A fitter lying under a basin tightens one nut to hold the whole tap. Design that nut. Datum: the axis of the stud.

- Stud: M8. Below the clamping plate, 25.5 mm of it is left on the thickest basin and 54.5 mm on the thinnest.
- Plate: steel, with an 8.5 mm hole.
- Hoses hang as near as 11.4 mm from the axis; the nut and the tool round it must fit beside them.
- It is spun up with the fingers, often by feel, then tightened with a common tube spanner to a pull of 2 kN.
- It must come off again after years in the damp.
- Either end may go on first.
- 20,000 a year.

The nut is found and turned by feel, so it is long: 24 mm gives the fingers a grip, and on the thickest basin the stud still fills its thread.

Across flats it measures 13 mm, the common size for M8, and a tube spanner of that size has room inside the 11.4 mm that the hoses leave. The thread runs right through, so that on a thin basin the stud can pass out of the far end into the spanner.

Both ends are chamfered alike to a round face of 12.6 mm. Against the plate's 8.5 mm hole this leaves 68 mm² of bearing, or 29 MPa at 2 kN.

C360 brass does not rust onto the stud. The nut is sawn from hexagon bar, faced, drilled and tapped, and the flats stay as drawn.

CAD program (FreeCAD, mm):

```python
"""Fixing nut. Long M8 nut"""

import math

import FreeCAD as App
import Part
from FreeCAD import Vector

STUD_D = 8
FIXING_AF = 13
FIXING_L = 24
FIXING_CHAMFER = 1.7

corner_r = FIXING_AF / 2 / math.cos(math.pi / 6)
points = [
    Vector(
        corner_r * math.cos(i * math.pi / 3),
        corner_r * math.sin(i * math.pi / 3),
        0,
    )
    for i in range(6)
]
hexagon = Part.Face(Part.makePolygon(points + [points[0]])).extrude(
    Vector(0, 0, FIXING_L)
)

blank = Part.makeCylinder(FIXING_AF / 2 + 1.5, FIXING_L)
rims = [e for e in blank.Edges if isinstance(e.Curve, Part.Circle)]
nut = (
    blank.makeChamfer(FIXING_CHAMFER, rims)
    .common(hexagon)
    .cut(Part.makeCylinder(STUD_D / 2, FIXING_L))
)

result = nut
Part.show(result)
```
